Eight bending actuators of a swimming robot are fed in parallel through their clamped tabs. This part feeds all the lower faces.

Measured from the middle of the lower jaw's clamping face, y toward the bow:
- Tabs: 10 mm wide, centred at y = ±10 and ±30, from x = ±10 to ±20. They are slid in from the side and must not catch.
- Jaw: 40 x 80 mm with a 17 x 66 mm window. Its long edges fall away at 30° from x = ±19.2.
- Dowels: 2 mm, at (8, 36.5) and (0, -36.5).
- Clamp screws: six M2.5, up through 2.9 mm holes in the jaw at x = ±16, y = 0 and ±20. The foil must leave them free.
- The opposite pole lies above: pads inward to x = ±12, side bars outboard of ±18.5, cross links at y = ±37.5 to ±39, and a solder point at x = -4 off the bow edge. An insulating film parts the two everywhere except in the tabs' notches. Side bars must not face each other.
- Current: 1.5 A peak, 0.42 A RMS, reversing.
- A 0.7 mm lead is soldered on outside the bow edge, y = 40.
- Always in fresh water; two a year.

One piece of copper foil, 0.1 mm thick, cut, folded and plated with gold, reaches all eight tabs with no joints between them. The gold is there for the water and the reversing current.

The pads are 9 mm wide, just inside the tab's 10. They run from x = ±10.5 to the jaw's edge, where they turn down over the 30° bevels, so a tab slides over a slope and not against a cut edge.

The linking bars are 1.5 mm wide and lie at the inner ends of the pads, from x = ±10.5 to ±12. The other pole's pads stop at 12 and its bars lie beyond 18.5, so the bars never face. A bar 71 mm long has 0.0172 x 0.071 / 0.15 = 0.008 ohm, which costs 12 mV at 1.5 A.

The bars close into a ring with a 4.5 mm eye for each dowel. The solder lug, 2.5 mm wide, stands 3.5 mm out from the bow at x = -10.5, well clear of the other one.

The part in CadQuery (millimetres):

```python
"""Lower contact."""

import math
import cadquery as cq

STRIP_PITCH = 20
STRIP_Y = [(k - 1.5) * STRIP_PITCH for k in range(4)]
FRAME_W = 40
FRAME_L = 80
FRAME_T = 2.5
WINDOW_L = 66
LEAD_W, LEAD_ANGLE = 0.8, 30  # a bevel on both jaws leads the tabs in
DOWEL_HOLE = 2.1
DOWEL_Y = (FRAME_L + WINDOW_L) / 4
DOWEL_AT = [(8, DOWEL_Y), (0, -DOWEL_Y)]  # out of line, so frames and foils go on one way only
FOIL_T, FOIL_R, PAD_W, BAR_W, EAR_D = 0.1, 0.2, 9, 1.5, 4.5
LOWER_PAD_X = 10.5
LUG_W = 2.5
LUG_L = 3.5
LOWER_LUG_X = -10.5
JAW_X = FRAME_W / 2 - LEAD_W
LEAD_H = LEAD_W * math.tan(math.radians(LEAD_ANGLE))


def contact_outline(edge, pad_x, bar_x, bar_w, link_y, lug_x):
    """Eight pads, out to edge, on a closed ring with an eye for each dowel and a solder lug at the bow."""
    lug_end = FRAME_L / 2 + LUG_L
    return (
        cq.Workplane("XY")
        .rect(2 * (bar_x + bar_w), 2 * link_y + BAR_W)
        .rect(2 * bar_x, 2 * link_y - BAR_W)
        .extrude(FRAME_T, both=True)
        .rarray(pad_x + edge, STRIP_PITCH, 2, len(STRIP_Y))
        .rect(edge - pad_x, PAD_W)
        .extrude(FRAME_T, both=True)
        .pushPoints([(lug_x, (link_y + lug_end) / 2)])
        .rect(LUG_W, lug_end - link_y)
        .extrude(FRAME_T, both=True)
        .pushPoints(DOWEL_AT)
        .circle(EAR_D / 2)
        .extrude(FRAME_T, both=True)
        .pushPoints(DOWEL_AT)
        .circle(DOWEL_HOLE / 2)
        .cutBlind(FRAME_T, both=True)
    )


def lower_outline(edge):
    """Its bars run along the inner ends of the tabs, so they never face those of the upper foil."""
    return contact_outline(edge, LOWER_PAD_X, LOWER_PAD_X, BAR_W, DOWEL_Y - EAR_D / 2 + BAR_W / 3, LOWER_LUG_X)


lead = math.radians(LEAD_ANGLE)
top_x = JAW_X + FOIL_T * math.tan(lead / 2)
tip_x = FRAME_W / 2 + FOIL_T * math.sin(lead)
tip_z = -LEAD_H + FOIL_T * math.cos(lead)

foil = (
    cq.Workplane("XZ")
    .polyline([
        (-FRAME_W / 2, -LEAD_H), (-JAW_X, 0), (JAW_X, 0), (FRAME_W / 2, -LEAD_H),
        (tip_x, tip_z), (top_x, FOIL_T), (-top_x, FOIL_T), (-tip_x, tip_z),
    ])
    .close()
    .extrude(FRAME_L, both=True)
    # the inside of each bend, then the outside
    .edges("|Y").edges(">>Z[-2]").fillet(FOIL_R)
    .edges("|Y").edges(">>Z").fillet(FOIL_R + FOIL_T)
)

result = foil.intersect(lower_outline(FRAME_W / 2 + LEAD_W))
```
